When a locking lever closes over a cable plug, something must roll across the plug's 4 mm steel peg instead of scraping it, with about 43 N on it at the end of the stroke. It turns on a fixed pin, 4 mm across, whose head is 5.8 mm across and begins 2.6 mm from the lever's face; the head ends at 3.5 mm, and nothing may stand further out, as the plug's body passes there. The peg's centre must be held 6 mm from the pin's. It moves only when a plug is changed, gets wet and is never greased. The yearly need is 12,000.

A peg of 2 mm radius held at 6 mm fixes the outside at 8 mm across. The piece is round, small and wet, so it is turned and parted from 303 stainless bar, which cuts freely and needs no coating that rolling would wear off.

Width is the tight part. A plain disc under the pin's head could be at most 2.6 mm wide. Sinking the head into the disc lets the rim be 3.3 mm, so the peg has more to bear on. The recess is 6.2 mm across and 0.9 deep, and the web under the head is 2.4 mm, which leaves 0.2 of end play.

The bore is 4.2, loose enough to turn dry with dirt in it. Pressure on the pin is 43 / (4 × 2.4) = 4.5 MPa, low enough to go without grease. The outer edge on the recessed side is chamfered by 0.3.

The model, in build123d:

```python
"""Roller."""

from build123d import *

ROLLER_D = 8
ROLLER_W = 3.3
ROLLER_BORE, ROLLER_SINK = 4.2, (6.2, 0.9)


def outline(corners):
    """A sketch through corners (u, v) or (u, v, radius)."""
    with BuildSketch() as sketch:
        points = [c[:2] for c in corners]
        clockwise = sum(a[0] * b[1] - a[1] * b[0] for a, b in zip(points, points[1:] + points[:1])) < 0
        Polygon(*(points[::-1] if clockwise else points), align=None)
        for u, v, *radius in corners:
            if radius and radius[0]:
                fillet(sketch.vertices().sort_by_distance((u, v, 0))[0], radius[0])
    return sketch.sketch


def turned(profile):
    """A solid of revolution about z through (radius, z)."""
    with BuildPart() as part:
        with BuildSketch(Plane.XZ):
            add(outline(profile))
        revolve(axis=Axis.Z)
    return part.part


bore, r, sink, floor = ROLLER_BORE / 2, ROLLER_D / 2, ROLLER_SINK[0] / 2, ROLLER_W - ROLLER_SINK[1]

result = turned([(bore, 0), (r, 0), (r, ROLLER_W - 0.3), (r - 0.3, ROLLER_W), (sink, ROLLER_W), (sink, floor), (bore, floor)])
```
